We need the soft key of a household robot: one pill-shaped face that works two switches, start and dock. Measure from the circuit board's face, at the middle of the key, in mm.

The switches stand at x ±11.5 and their tops are 4.3 above the board. Two lamps on the board have to show through the key. A fixed cover plate lies from 6.0 to 7.4 above the board, with a round-ended opening of 38 x 13. Just below the plate, the key passes through a round-ended hole of 41.6 x 16.6 in the panel.

The key is pressed with a finger, sometimes a wet one, and must not come out through the opening. It is put in from below before the board is screwed on. 60,000 are needed a year.

Silicone suits this key: it bends, lets the lamps shine through and does not mind water. It is pressed in a heated mould from a weighed charge.

The foot is 41 x 16 mm, 1.5 mm larger all round than the opening, so the cover plate holds it in. It is 6 mm high and fills the space between board and plate, which saves any fastener.

The face is 37.4 x 12.4 mm, with 0.3 mm of air all round so that it does not rub. It stands 0.2 mm above the plate, where a finger finds it, and its edge is rounded.

Inside, the foot is hollow, with 1.2 mm walls, so that the soft face can sink when pressed. Two 3.5 mm studs end 0.3 mm above the switches, so that neither is held down at rest.

CAD program (CadQuery, mm):

```python
"""Keypad. The circuit board's face is at z = 67.5, not at z = 0; x and y start at the middle of the key."""

import cadquery as cq

DRAFT = 1  # degrees
PLATE_Z = (73.5, 74.8)
KEY_SIZE = (38, 13)
KEY_PITCH = 23
KEY_BOARD_Z = 67.5
KEY_SWITCH_HIGH = 4.3


def pill(z0, z1, grow=0, draft=DRAFT):
    """The key's outline, grown all round, extruded from z0 up to z1 and narrowing on its way."""
    return (
        cq.Workplane("XY", origin=(0, 0, z0))
        .slot2D(KEY_SIZE[0] + 2 * grow, KEY_SIZE[1] + 2 * grow)
        .extrude(z1 - z0, taper=draft)
    )


key = pill(PLATE_Z[0], PLATE_Z[1] + 0.3, -0.3, 0).faces(">Z").edges().fillet(0.4)

# over the two switches
bosses = (
    cq.Workplane("YX", origin=(0, 0, PLATE_Z[0]))
    .pushPoints([(0, KEY_PITCH / 2), (0, -KEY_PITCH / 2)])
    .circle(3.5 / 2)
    .extrude(PLATE_Z[0] - (KEY_BOARD_Z + KEY_SWITCH_HIGH + 0.3), taper=DRAFT)
)

result = (
    pill(KEY_BOARD_Z, PLATE_Z[0], 1.5)
    .union(key)
    .cut(pill(KEY_BOARD_Z, PLATE_Z[0] - 0.7, 0.3))
    .union(bosses)
)
```
